A steel toothed rod slides to and fro in an anodised aluminium bore of 16 mm, and must never touch it. Near each end the rod has a seat 14 mm in diameter and 2.8 mm wide, between shoulders of 15.6 mm; one shoulder is fitted after the ring is on. The ring fills this seat and runs on the bore. The teeth press the rod sideways with up to 75 N at one ring. The stroke is 21.4 mm at up to 77 mm/s, once each way every second, in grease, from −10 to 60 °C. The product holds four such rings, so 800 are needed a year.

Sliding on anodised aluminium with little grease calls for a plastic, and acetal turns cleanly from rod. Because one shoulder comes on later, the ring can be closed, with no split.

It is 15.92 mm outside, which leaves 0.08 mm in the bore. From 20 to 60 °C acetal grows about 0.07 mm across this diameter and the bore 0.015 mm, so it still runs free. The bore of 14.06 mm leaves 0.06 mm on the seat. Even with both plays taken up on one side, the 15.6 mm shoulders stay 0.13 mm off the bore.

The width is 2.7 mm, 0.1 mm less than the seat. Chamfers of 0.3 mm help it into the bore and leave 2.1 mm bearing: 75 N over 15.9 × 2.1 mm is 2.2 MPa, a light load for acetal.

CAD program (build123d, mm):

```python
"""Guide ring."""

from build123d import *

LEAD = 0.3  # lead-in of small fits
GUIDE_FROM, GUIDE_TO, GUIDE_SEAT_D, GUIDE_D, GUIDE_PLAY = 20.2, 23, 14, 15.92, 0.06
END_PLAY = 0.1


def half_section(points):
    """The (radius, z) outline of a round piece, for revolving about Z."""
    with BuildSketch(Plane.XZ) as section:
        with BuildLine():
            Polyline(*points, close=True)
        make_face()
    return section.sketch


r, bore, width = GUIDE_D / 2, (GUIDE_SEAT_D + GUIDE_PLAY) / 2, GUIDE_TO - GUIDE_FROM - END_PLAY
with BuildPart() as ring:
    revolve(half_section([(bore, 0), (r - LEAD, 0), (r, LEAD), (r, width - LEAD), (r - LEAD, width), (bore, width)]), Axis.Z)

result = ring.part
```
